Inside a robot's turning head, one part must join the touch screen's frame to the spindle below and carry the microphones. 500 a year.

Datum: in the plane of the face, 2.5 mm below the middle of the screen frame's lower edge; x across, y up the face, depth behind it. The face leans back 18 degrees.
- Spindle: a level flange 58 mm across, its top centre at y 35, depth 42. It has an 18 mm cable bore and four M4 countersunk screws from below on a 20 mm radius: one at each side, two at 45 degrees toward the face.
- Screen frame: four bosses with pilot holes for 2.9 mm screws, ending at depth 13.5, at x ±121, y 62 and 108.
- The display's back lies at depth 12.1 and should be pressed forward through a 2 mm foam pad. Its lead leaves near x -60, y 88.
- Microphone board: lies square to the face, its underside at y 149 and its middle at depth 28, with screws at x ±72.

Someone may press the screen with 50 N at y 150.

Three faces at fixed angles suggest one bent sheet: a plate behind the display, a foot on the flange and a tab at the top. It is 3 mm 5052-H32, which bends without cracking and keeps the head light; it is laser-cut, so needs no tool.

The plate lies at depth 13.5, on the ends of the four bosses. That leaves 1.4 mm for the 2 mm pad, so tightening the screws squeezes it by 0.6 mm and holds the display.

The foot is 110 mm wide and turned so that it lies level while the face leans 18 degrees. The press of 50 N acts 125 mm above its bend: 6,250 N mm on 110 x 3² / 6 = 165 mm3 gives 38 MPa, well within this alloy's strength. Clinch nuts in the foot take the four M4 screws, since 3 mm of aluminium is thin for their threads.

Two windows of 50 x 34 mm pass the display's lead and save weight. The top tab has tapped M3 holes for the microphones.

CAD program (FreeCAD, mm):

```python
"""Head bracket. Clamps the display in the bezel, stands on the spindle's flange and carries the microphones."""

import math
import FreeCAD as App
import Part
from FreeCAD import Vector

HEAD_Y, HEAD_Z, HEAD_LEAN = -197, 1143, 18
HEAD_BOSS_Z = -13.5
HEAD_BRACKET_SCREWS = [(side * 121, y) for side in (-1, 1) for y in (62, 108)]
MIC_Y = 149
MIC_Z = -28
MIC_SCREW_X = 72
HEAD_FOOT_W, HEAD_WINDOWS = 110, [(side * 60, 88, 50, 34) for side in (-1, 1)]  # of the head bracket
NECK_Y = -146
SPINDLE_BORE = 18
FLANGE_Z = 1156
FLANGE_T = 7
FLANGE_SCREW_R = 20
FLANGE_SCREW_ANGLES = (0, 180, 225, 315)
HEAVY_SHEET = 3
CLINCH_HOLE = {4: 5.4, 6: 8.7}
FAR = 1500  # longer than the robot, for cuts through all

XY = App.Placement()
YZ = App.Placement(Vector(0, 0, 0), App.Rotation(Vector(1, 1, 1), 120))


def sin(degrees):
    return math.sin(math.radians(degrees))


def cos(degrees):
    return math.cos(math.radians(degrees))


def tan(degrees):
    return math.tan(math.radians(degrees))


def mirrored(half):
    return [*half, *[(-u, *rest) for u, *rest in reversed(half) if u]]


def outline(corners, plane=XY):
    """A closed outline with rounded corners."""
    points = [plane.multVec(Vector(corner[0], corner[1], 0)) for corner in corners]
    bows = []
    for i, point in enumerate(points):
        if len(corners[i]) < 3:
            bows.append((point,))
            continue
        radius = corners[i][2]
        back = (points[i - 1] - point).normalize()
        ahead = (points[(i + 1) % len(points)] - point).normalize()
        half = back.getAngle(ahead) / 2
        reach = radius / math.tan(half)
        middle = point + (back + ahead).normalize() * (radius / math.sin(half) - radius)
        bows.append((point + back * reach, middle, point + ahead * reach))
    edges = []
    for i, bow in enumerate(bows):
        edges.append(Part.LineSegment(bows[i - 1][-1], bow[0]).toShape())
        if len(bow) == 3:
            edges.append(Part.Arc(*bow).toShape())
    return Part.Face(Part.Wire(edges))


def bent(line, thickness, plane):
    """The section of a bent sheet, which lies to the left of the line."""
    points = [Vector(u, v, 0) for u, v in line]
    ways = [(b - a).normalize() for a, b in zip(points, points[1:])]
    near, far = [], []
    for point, before, after in zip(points, [ways[0], *ways], [*ways, ways[-1]]):
        both = before + after
        other = point + Vector(-both.y, both.x, 0) * (thickness / (1 + before.dot(after)))
        turn = before.cross(after).z
        radii = [(), ()] if abs(turn) < 1e-9 else [(2 * thickness,), (thickness,)][::1 if turn > 0 else -1]
        near.append((point.x, point.y, *radii[0]))
        far.append((other.x, other.y, *radii[1]))
    return outline(near + far[::-1], plane)


def drill(plane, points, diameter, depth=None):
    """Holes from the plane along its normal, or through all."""
    start, length = (0, depth) if depth else (-FAR, 2 * FAR)
    return [
        Part.makeCylinder(diameter / 2, length, Vector(u, v, start)).transformed(plane.toMatrix())
        for u, v in points
    ]


HEAD = App.Placement(Vector(0, HEAD_Y, HEAD_Z), App.Rotation(Vector(1, 0, 0), 90 - HEAD_LEAN))


def windows(places, corner=8):
    """Rectangles (u, v, length along u, length along v) through all."""
    cuts = []
    for u, v, long, wide in places:
        corners = [(u + a * long / 2, v + b * wide / 2, corner) for a, b in ((-1, -1), (1, -1), (1, 1), (-1, 1))]
        cuts.append(outline(corners).translated(Vector(0, 0, -FAR)).extrude(Vector(0, 0, 2 * FAR)))
    return cuts


FLANGE_SCREWS = [(FLANGE_SCREW_R * cos(angle), FLANGE_SCREW_R * sin(angle)) for angle in FLANGE_SCREW_ANGLES]

flange = HEAD.inverse() * App.Placement(Vector(0, NECK_Y, FLANGE_Z + FLANGE_T), App.Rotation())
toe = flange.multVec(Vector(0, FLANGE_SCREW_R, 0))
heel = toe.y - (HEAD_BOSS_Z - toe.z) * tan(HEAD_LEAN)
bends, foot, tab = HEAD_BOSS_Z - 3 * HEAVY_SHEET, HEAD_FOOT_W / 2, MIC_SCREW_X + 8
front = mirrored([(foot, 0), (foot, heel + 14, 4), (104, 48, 6), (127, 54, 3), (127, 116, 3), (tab, 128, 6), (tab, MIC_Y + 1)])

section = bent([(MIC_Y, MIC_Z - 8), (MIC_Y, HEAD_BOSS_Z), (heel, HEAD_BOSS_Z), (toe.y, toe.z)], HEAVY_SHEET, YZ)
sheet = section.translated(Vector(-FAR, 0, 0)).extrude(Vector(2 * FAR, 0, 0))

envelope = outline(front).translated(Vector(0, 0, bends)).extrude(Vector(0, 0, -bends))
envelope = envelope.multiFuse([
    Part.makeBox(2 * foot, MIC_Y / 2, 100, Vector(-foot, 0, bends - 100)),
    Part.makeBox(2 * tab, 20, 100, Vector(-tab, MIC_Y - 10, bends - 100)),
]).removeSplitter()

bracket = sheet.common(envelope).removeSplitter()
mic_plane = App.Placement(Vector(0, MIC_Y, 0), App.Rotation(Vector(1, 0, 0), 90))
bracket = bracket.cut([
    *windows(HEAD_WINDOWS),
    *drill(XY, HEAD_BRACKET_SCREWS, 3.2),
    *drill(flange, FLANGE_SCREWS, CLINCH_HOLE[4], HEAVY_SHEET + 1),
    *drill(flange, [(0, 0)], SPINDLE_BORE, HEAVY_SHEET + 1),
    *drill(mic_plane, [(-MIC_SCREW_X, MIC_Z), (MIC_SCREW_X, MIC_Z)], 3, HEAVY_SHEET + 1),
])

result = bracket.removeSplitter()
Part.show(result)
```
